- Work surface of a machine that bores hinge seats in cabinet doors. Doors and an adjustable fence slide over it all day.
- Datum: x forward from the rear row of M6 threads in the steel frame, y from the middle.
- Threads: x 0 at y ±210, ±630 and ±800; x 430 at y ±800.
- Frame: ends at y ±850, front face at x 458. Cross members under the rear row's places run forward.
- Behind it, a milled steel bed starts at x -44 and must stay clear.
- A glued scale covers x -38 to -30.
- Surface 12 mm above the frame, level with 800 mm benches.
- Loads: 600 N of boring thrust at each of two places, and 400 N of leaning.
- In front of the scale, nothing may stand above the surface.
- 300 a year.

The surface has to stay flat and smooth under sliding chipboard, so I use solid phenolic laminate. It needs no paint that could wear through, and it can be routed with its holes in one go on a vacuum table.

The sheet is 12 mm thick, 1,700 mm long and 503 mm deep. It stops 2 mm short of the milled bed and laps the frame's front by 3 mm, which covers the steel edge. The corners are rounded to 2 mm. Left sharp, cut laminate can cut a hand or score a door, so the upper edge has a 1 mm chamfer all round, routed from above with the holes. At the rear it ends 3 mm short of the scale. The lower front edge overhangs the steel and is broken by hand.

Eight countersunk M6 screws hold it, and their heads lie flush so that doors and fence pass over them. Six are in the rear row, one on each cross member. Only two are at the front, near the ends.

Between cross members the top spans up to 420 mm and gives a little under thrust. That has to be tested with a real door.

The part in CadQuery (millimetres):

```python
"""Table top. x = 0 lies 108 in front of the rear row of screws, z = 0 is the work surface."""

import cadquery as cq

TABLE_L = 1700
TOP_T = 12
TOP_BACK, TOP_FRONT = -150, 353
TOP_CORNER = 2
TOP_CHAMFER = 1  # round the work surface; the lower front edge is broken by hand
CROSS_Y = (-800, -630, -210, 210, 630, 800)  # middles of the cross members
TOP_SCREW_X = (-108, 322)
TOP_SCREWS = [(TOP_SCREW_X[0], y) for y in CROSS_Y] + [(TOP_SCREW_X[1], y) for y in (CROSS_Y[0], CROSS_Y[-1])]
CLEAR = {3: 3.4, 4: 4.5, 5: 5.5, 6: 6.6, 8: 9, 10: 11}
SUNK_HEAD = 2.24  # ISO 10642 head, in thread diameters

top = (
    cq.Workplane("XY", origin=(TOP_BACK, 0, -TOP_T))
    .box(TOP_FRONT - TOP_BACK, TABLE_L, TOP_T, centered=(False, True, False))
    .edges("|Z")
    .fillet(TOP_CORNER)
    .faces(">Z")
    .edges()
    .chamfer(TOP_CHAMFER)
    .faces(">Z")
    .workplane(origin=(0, 0, 0))
    .pushPoints(TOP_SCREWS)
    .cskHole(CLEAR[6], SUNK_HEAD * 6, 90)
)

result = top
```
